Fitters reach the input shaft of a gear drive through an 18 mm opening in the front of its case, to fit a circlip and push the shaft home. Please close that opening so that it can be opened again for service. Take the centre of the opening, on the case's front face, as the datum. The face is flat, 60 mm high, and begins at x = -30. It has M5 threads, 12 mm deep, at (±24.75, ±24.75). The shaft ends 4 mm behind the face and puts no thrust on the cover. Fluid grease splashes there without pressure. A nut of 54 mm diameter turns in front of the same face, about x = 59.5, and must stay free. We build 300 drives a year.

With no thrust and no pressure, a flat plate is enough. I take 3 mm sheet of 7075-T6 and mill the outline, the holes and the edge in one set-up, leaving the thickness as bought. It is then nickel-plated.

The plate is a 60 mm square with 5 mm corners, flush with the case on three sides. Its fourth side ends at x = 30, and the nut begins at 59.5 - 27 = 32.5, so 2.5 mm stay free. Four 5.5 mm holes match the threads. An M5 x 12 screw passes 3 mm of plate and enters the case by 9 mm, so it cannot touch the bottom of a 12 mm hole.

The back is plain, for a film of sealant. The front edge has a 0.5 mm chamfer.

The part in CadQuery (millimetres):

```python
"""Front cover."""

from math import sqrt
import cadquery as cq

EDGE = 0.5
CLEAR = {2: 2.4, 2.5: 2.9, 3: 3.4, 4: 4.5, 5: 5.5}
SIDE = 60
CORNER_R = 5
BOLT_SQUARE = 70 / sqrt(2)
COVER_T = 3


def four_times(point):
    x, y = point
    return [(x, y), (-y, x), (-x, -y), (y, -x)]


BOLTS = four_times((BOLT_SQUARE / 2, BOLT_SQUARE / 2))

cover = (
    cq.Workplane("XY")
    .rect(SIDE, SIDE)
    .extrude(-COVER_T)
    .edges("|Z")
    .fillet(CORNER_R)
    .faces("<Z")
    .edges()
    .chamfer(EDGE)
    .faces(">Z")
    .workplane(origin=(0, 0, 0))
    .pushPoints(BOLTS)
    .hole(CLEAR[5])
)

result = cover
```
